The rotor arms of a petrol multirotor can be taken off. Where each arm meets the frame, an electrical connector and a fuel coupling part inside the tube. This part holds their fixed halves so that the arm's halves find them.

Positions are from the tube's axis:
- Tube bore: 41 mm, raw inside.
- Connector: 20 mm across, centre 7 mm above.
- Coupling: 10 mm across, centre 11.5 mm below.
- Both halves reach 30 and 24 mm back from the mating face, and the part must grip them behind that face.
- Petrol drips and engine vibration.
- It must go in and come out by hand, with no fixing in the tube.
- 300 a year.

A soft disc can hold all three by squeeze alone. It is 41.6 mm across for the 41 mm bore, and its holes are 19.4 and 9.4 mm for the 20 and 10 mm fittings. The 0.6 mm of interference takes up the bore's tolerance and damps vibration, and the disc pulls out again without tools.

Nitrile rubber stands petrol. At 8 mm thick the disc fits within the length of both fittings. The thinnest webs, between the two holes and outside the connector, are 4.1 mm.

The outline is flat, so it is cut from sheet by water jet. A laser would char and taper the edges of rubber this thick, and those edges do the gripping. A mould would gain nothing here.

The part in CadQuery (millimetres):

```python
"""Junction disc."""

import cadquery as cq

WALL = 2
ARM_D = 45
JUNCTION_T = 8
JUNCTION_GRIP = 0.6
CONNECTOR, COUPLING = (7, 20, 30), (-11.5, 10, 24)  # height over the arm's axis, diameter and length of each half

disc = cq.Workplane("XY").circle((ARM_D + JUNCTION_GRIP) / 2 - WALL)
for y, d, _ in (CONNECTOR, COUPLING):
    disc = disc.moveTo(0, y).circle((d - JUNCTION_GRIP) / 2)
disc = disc.extrude(JUNCTION_T)

result = disc
```
